On top of a grain-store robot a service socket is covered by a screw cap. This part is the fixed male thread that the cap screws onto. Heights are from the lid's top face.

- Cap: internal M48 x 2 thread, 16 mm deep from its lower rim, then a 5 mm relief. The rim should come down onto the lid.
- Socket: its flange is 27 mm in diameter and 5 mm high, on the same axis, and is fitted first.
- Lid: 2.5 mm aluminium with three 3.4 mm holes on a 39 mm circle. M3 x 8 screws come up through them from below.
- No hole may let dust in from above.
- The cap is turned by hand, often, with dusty gloves.
- The robot is built 30 times a year.

The cap's rim has to reach the lid before its thread runs out. With 16 mm of thread in the cap, I make the neck 15 mm high.

The bore is 31 mm, which clears the socket's flange by 2 mm all round. That leaves a ring thick enough for the screws: on their 39 mm circle the M3 threads keep 2.5 mm to the bore and about 1.8 mm to the root of the outer thread.

The screws reach 5.5 mm in, and the holes are tapped 8 mm deep. They are blind, so no dust comes down past them.

It is turned, threaded and parted from 6061-T6 bar, then drilled and tapped in its foot. The 1.3 mm chamfers at both ends are a little deeper than the thread, so the cap starts easily.

CAD program (OpenSCAD, mm):

```openscad
// Cap neck.

$fn = 96;

PITCH = 0.5;  // M3
LEAD = 0.5;  // lead-in chamfer
NECK_D = 48;
NECK_BORE = 31;
NECK_H = 15;
NECK_PCD = 39;
NECK_TAP = 8;
NECK_CHAMFER = 1.3;
eps = 0.01;

// Children spaced evenly round a pitch circle
module ring(d, count, start = 0) {
    for (i = [0 : count - 1])
        rotate([0, 0, start + 360 * i / count])
            translate([d / 2, 0, 0])
                children();
}

// A blind thread down from z = 0, with its deeper core hole and the drill's point
module tapped(d, pitch, depth) {
    core = (d - pitch) / 2;
    floor_z = depth + 3 * pitch;
    rotate_extrude()
        polygon([
            [0, eps],
            [d / 2, eps],
            [d / 2, -depth],
            [core, -depth],
            [core, -floor_z],
            [0, -floor_z - core * tan(20)]
        ]);
}

// The round body, with its bore and chamfered rims
module neck() {
    r = NECK_D / 2;
    bore = NECK_BORE / 2;
    rotate_extrude()
        polygon([
            [bore, 0],
            [r - NECK_CHAMFER, 0],
            [r, NECK_CHAMFER],
            [r, NECK_H - NECK_CHAMFER],
            [r - NECK_CHAMFER, NECK_H],
            [bore + LEAD, NECK_H],
            [bore, NECK_H - LEAD]
        ]);
}

difference() {
    neck();
    ring(NECK_PCD, 3)
        rotate([180, 0, 0])
            tapped(3, PITCH, NECK_TAP);
}
```
